A drive shaft slides into its housing complete with both bearings. Something has to close the near side and keep the bearings from walking out, without squeezing them when the shaft warms up.

Take the housing's outer face on the shaft's axis as datum. The face is 77 mm long and 72 mm high, with the axis at mid-height, 37 mm from the nearer end. The bearing seat is a 47 mm bore, and the outer ring's face lies 2 mm inside. The inner ring, 28.6 mm in outside diameter, turns and must not be touched. The shaft's end turns too and stops 1 mm inside the face. Four M4 threads lie on a 56 mm circle, on the diagonals. The belt pulls across the shaft, so the axial load is small. It gets taken off at every overhaul. Quantity: 300 a year.

The part is a flange with a short spigot, so it is turned from 6061, with spigot, seat and bore in one chucking. Then it is drilled in a jig and anodised black.

The spigot is 46.95 mm across and enters the bearing's own seat. It is 1.75 mm long, where the ring lies 2 mm deep; those 0.25 mm are the end float that keeps the bearings free. A 42 mm recess leaves a rim about 2.5 mm wide, which meets only the outer ring. The recess ends level with the housing's face, so the shaft's end has 1 mm to spare. A 17 mm bore goes through the middle.

The flange is 68 mm across and stays inside the housing's face. At 4 mm thick it takes M4 countersunk heads flush, with 1.8 mm of full hole below them.

The part in CadQuery (millimetres):

```python
"""Bearing retainer."""

import math
import cadquery as cq

CLEAR = {3: 3.4, 4: 4.5, 5: 5.5, 6: 6.6}
SUNK_HEAD = {3: (6.72, 2), 4: (8.96, 2.5)}  # ISO 10642: head, key
LEAD_IN = 0.5
TEETH_W = 34
FLANGE_T = 1.5
PULLEY_W = TEETH_W + 2 * FLANGE_T
HOUSING_W = 72
DRIVE_BEARING = (20, 28.6, 47, 14)  # 6204: bore, inner ring, outside, width
COLLAR_L = 1.5
BEARING_Y = PULLEY_W / 2 + COLLAR_L
SPIGOT_D, SPIGOT_BORE, END_FLOAT = 46.95, 42, 0.25
SPIGOT_L = HOUSING_W / 2 - BEARING_Y - DRIVE_BEARING[3]
RETAINER_D, RETAINER_T, RETAINER_BORE, RETAINER_PCD = 68, 4, 17, 56  # its screws


def turned_by(point, degrees):
    c, s = math.cos(math.radians(degrees)), math.sin(math.radians(degrees))
    return point[0] * c - point[1] * s, point[0] * s + point[1] * c


def bolt_circle(pcd):
    return [turned_by((pcd / 2, 0), 45 + 90 * k) for k in range(4)]


retainer = (
    cq.Workplane("XY")
    .circle(RETAINER_D / 2)
    .extrude(RETAINER_T)
    .faces("<Z")
    .workplane()
    .circle(SPIGOT_D / 2)
    .extrude(SPIGOT_L - END_FLOAT)
    .faces("<Z or >Z")
    .edges()
    .chamfer(LEAD_IN)
    .faces("<Z")
    .workplane()
    .circle(SPIGOT_BORE / 2)
    .cutBlind(-(SPIGOT_L - END_FLOAT))
    .faces(">Z")
    .workplane()
    .hole(RETAINER_BORE)
    .faces(">Z")
    .workplane()
    .pushPoints(bolt_circle(RETAINER_PCD))
    .cskHole(CLEAR[4], SUNK_HEAD[4][0], 90)
)

result = retainer
```
